A workpiece fixture stands on four steel posts, and on each side a rail ties the front post to the rear one.

- Posts: 60 mm square hollow section, with 1,025 mm clear between their facing sides.
- The rail runs level on the posts' centre line, about 525 mm above their feet.
- It joins the posts for good and must stiffen the frame when the carrier starts and stops.
- Fitters working beside it will lean and pull on it: 500 N at mid-length, in any direction.
- No sharp edges toward the hands. Indoor use, painted with the frame.
- 80 a year.

Since hands may pull from any side, a square tube suits better than flat bar. I take 30 x 30 x 2 mm in S235, sawn to 1,025 mm and welded between the posts. Even if the ends gave no fixity, 500 N in the middle would cause 500 x 1,025 / 4 = 128 N m, or 71 MPa on a section modulus of 1,815 mm³ if the pull is square to a wall. A pull along the diagonal is the worst: the rounded corner lies 19.6 mm from the axis instead of 15 mm, so the stress is 71 x 19.6 / 15 = 92 MPa, still well below the 235 MPa at which S235 yields.

The section is half as wide as the post, so there is room for a weld all round on the post's flat face. Its rounded corners are kind to hands.

Welded shut at both ends, the tube would trap air that expands and blows through the last of the seam. A 5 mm hole in one wall, 40 mm from the end, lets it out.

CAD program (CadQuery, mm):

```python
"""Long rail."""

import cadquery as cq

POST = 60
FRONT_Y = -700
REAR_Y = 385
LONG_RAIL = 30
RAIL_WALL = 2


def tube(w, h, wall, length):
    """Cold-formed hollow section along Z, EN 10219."""
    outer = cq.Workplane("XY").rect(w, h).extrude(length).edges("|Z").fillet(2 * wall)
    bore = (
        cq.Workplane("XY")
        .rect(w - 2 * wall, h - 2 * wall)
        .extrude(length)
        .edges("|Z")
        .fillet(wall)
    )
    return outer.cut(bore)


def vent(face_y, z):
    """Lets the air out of a tube that is welded shut."""
    return cq.Workplane("XZ").center(0, z).circle(5 / 2).extrude(face_y)


rail = tube(LONG_RAIL, LONG_RAIL, RAIL_WALL, REAR_Y - FRONT_Y - POST)
rail = rail.cut(vent(LONG_RAIL, 40))

result = rail
```
